The barrel is the pressure tube of a pneumatic cylinder, 142 mm long between two caps. Its 32 mm bore carries sliding seals at up to 10 bar, and a cap spigot of 31.9 mm enters 6 mm at each end with an O-ring that is 32.6 mm across before entry. Around the bore axis, on a 32.5 mm square, pass four tie rods with M6 threads. Around each rod an 8 mm nut tail reaches 4.2 mm into either end and must line the cap up, and the rods clamp with 2.5 kN each. Two switches, 5.3 mm deep, with 6.3 mm wide feet under 5 mm necks, must sense a magnet in the piston from any of three sides, each with its lead running to the far end. The fourth side carries a 32 x 17 mm label. The outside stays within 50 mm square; 20,000 are needed a year.

The bore, the tie rods and the paths of switches and leads all run the full length, so one extruded section can hold them. Aluminium 6063-T6 extrudes well and lets the magnet's field through. The bore is honed and hard anodised for the seals.

The section is 46 mm square. Two T-slots on each of three sides, 6.25 mm off centre, give each switch and its lead a slot of their own. Where it holds pressure, the wall between slot and bore is 2.0 mm at its thinnest, which gives 1 MPa × 16 / 2.0 = 8 MPa at 10 bar. Under the smooth side two closed voids keep the walls even.

The tie channels are 7.7 mm. Each end is drilled out to 8.2 mm, 5 mm deep, for the nut tails. A 30° lead-in opens the bore to 33.2 mm, so the 32.6 mm O-ring enters without being cut.

The part in FreeCAD (millimetres):

```python
"""Barrel."""

import FreeCAD as App
import Part
from FreeCAD import Vector
from math import radians, sqrt, tan

BORE = 32
STROKE = 100
SQUARE = 46
HALF = SQUARE / 2
BODY_L = 94 + STROKE
CAP_L = 26
BARREL_L = BODY_L - 2 * CAP_L
TIE_PITCH = 32.5
EDGE = 0.3
BARREL_R = 7.25
BORE_LEAD_L = 1  # 30 degree lead-in for the seals
BORE_LEAD = BORE_LEAD_L * tan(radians(30))
TIE_CHANNEL_D = 7.7
SOCKET_D, SOCKET_DEPTH = 8.2, 5  # at each end of a channel, for a sleeve nut's tail
SLOT_SIDES = (180, 270, 0)  # near side, underside, far side
SLOT_AT = 6.25
SLOT_MOUTH = 5.2  # T-slot for standard cylinder switches
SLOT_W, SLOT_DEPTH, SLOT_LIP, SLOT_R = 6.5, 5.5, 1.2, 1.5
VOID_H = 3.3  # two voids keep the walls even under the smooth face
CHANNEL_PLAY = 0.3  # a side, beyond the outer flanks of a pair of slots
RECESS_W = 2 * (SLOT_AT + CHANNEL_PLAY) + SLOT_W  # here it only picks out the slots' lips for rounding

Z = Vector(0, 0, 1)
TIES = [(x, y) for x in (-TIE_PITCH / 2, TIE_PITCH / 2) for y in (-TIE_PITCH / 2, TIE_PITCH / 2)]


def tee(mouth, width, depth):
    """Section of a switch slot: its mouth on the origin, its floor toward -X."""
    m, w, r = mouth / 2, width / 2, SLOT_R
    mid = r * (1 - sqrt(0.5))
    edges = Part.makePolygon([
        Vector(r - depth, -w, 0), Vector(-SLOT_LIP, -w, 0), Vector(-SLOT_LIP, -m, 0), Vector(0, -m, 0),
        Vector(0, m, 0), Vector(-SLOT_LIP, m, 0), Vector(-SLOT_LIP, w, 0), Vector(r - depth, w, 0),
    ]).Edges
    edges += [
        Part.Arc(Vector(r - depth, w, 0), Vector(mid - depth, w - mid, 0), Vector(-depth, w - r, 0)).toShape(),
        Part.LineSegment(Vector(-depth, w - r, 0), Vector(-depth, r - w, 0)).toShape(),
        Part.Arc(Vector(-depth, r - w, 0), Vector(mid - depth, mid - w, 0), Vector(r - depth, -w, 0)).toShape(),
    ]
    return Part.Face(Part.Wire(edges))


def slot_overall(width, height):
    """Section of a void: round-ended, centred on the origin."""
    r = height / 2
    c = width / 2 - r
    return Part.Face(Part.Wire([
        Part.LineSegment(Vector(-c, -r, 0), Vector(c, -r, 0)).toShape(),
        Part.Arc(Vector(c, -r, 0), Vector(c + r, 0, 0), Vector(c, r, 0)).toShape(),
        Part.LineSegment(Vector(c, r, 0), Vector(-c, r, 0)).toShape(),
        Part.Arc(Vector(-c, r, 0), Vector(-c - r, 0, 0), Vector(-c, -r, 0)).toShape(),
    ]))


def lengthwise(shape):
    """The edges that run the whole length of the barrel."""
    return [e for e in shape.Edges
            if abs(e.Length - BARREL_L) < 1e-3 and abs(e.CenterOfMass.z - BARREL_L / 2) < 1e-3]


def extruded_barrel(bore):
    """The extruded profile."""
    body = Part.makeBox(SQUARE, SQUARE, BARREL_L, Vector(-HALF, -HALF, 0))
    body = body.makeFillet(BARREL_R, lengthwise(body))

    slot = tee(SLOT_MOUTH, SLOT_W, SLOT_DEPTH).extrude(Z * BARREL_L)
    for side in SLOT_SIDES:
        for at in (SLOT_AT, -SLOT_AT):
            body = body.cut(slot.translated(Vector(HALF, at, 0)).rotated(Vector(0, 0, 0), Z, side))
    lips = []
    for e in lengthwise(body):
        x, y = abs(e.CenterOfMass.x), abs(e.CenterOfMass.y)
        if max(x, y) > HALF - EDGE and min(x, y) < RECESS_W / 2:
            lips.append(e)
    body = body.makeFillet(EDGE, lips)

    void = slot_overall(SLOT_W, VOID_H).extrude(Z * BARREL_L)
    for x in (-SLOT_AT, SLOT_AT):
        body = body.cut(void.translated(Vector(x, HALF - SLOT_DEPTH + VOID_H / 2, 0)))
    for x, y in TIES:
        body = body.cut(Part.makeCylinder(TIE_CHANNEL_D / 2, BARREL_L, Vector(x, y, 0)))
    return body.cut(Part.makeCylinder(bore / 2, BARREL_L))


drill_cone = (SOCKET_D - TIE_CHANNEL_D) / 2 / tan(radians(59))
socket = Part.makeCone(SOCKET_D / 2 + BORE_LEAD, SOCKET_D / 2, BORE_LEAD_L).multiFuse([
    Part.makeCylinder(SOCKET_D / 2, SOCKET_DEPTH - BORE_LEAD_L, Vector(0, 0, BORE_LEAD_L)),
    Part.makeCone(SOCKET_D / 2, TIE_CHANNEL_D / 2, drill_cone, Vector(0, 0, SOCKET_DEPTH)),
]).removeSplitter()

barrel = extruded_barrel(BORE)
for end, way in ((0, 1), (BARREL_L, -1)):
    lead_in = Part.makeCone(BORE / 2 + BORE_LEAD, BORE / 2, BORE_LEAD_L, Vector(0, 0, end), Z * way)
    barrel = barrel.cut(lead_in)
    turned = socket.rotated(Vector(0, 0, 0), Vector(1, 0, 0), 0 if way > 0 else 180)
    for x, y in TIES:
        barrel = barrel.cut(turned.translated(Vector(x, y, end)))

result = barrel.removeSplitter()
Part.show(result)
```
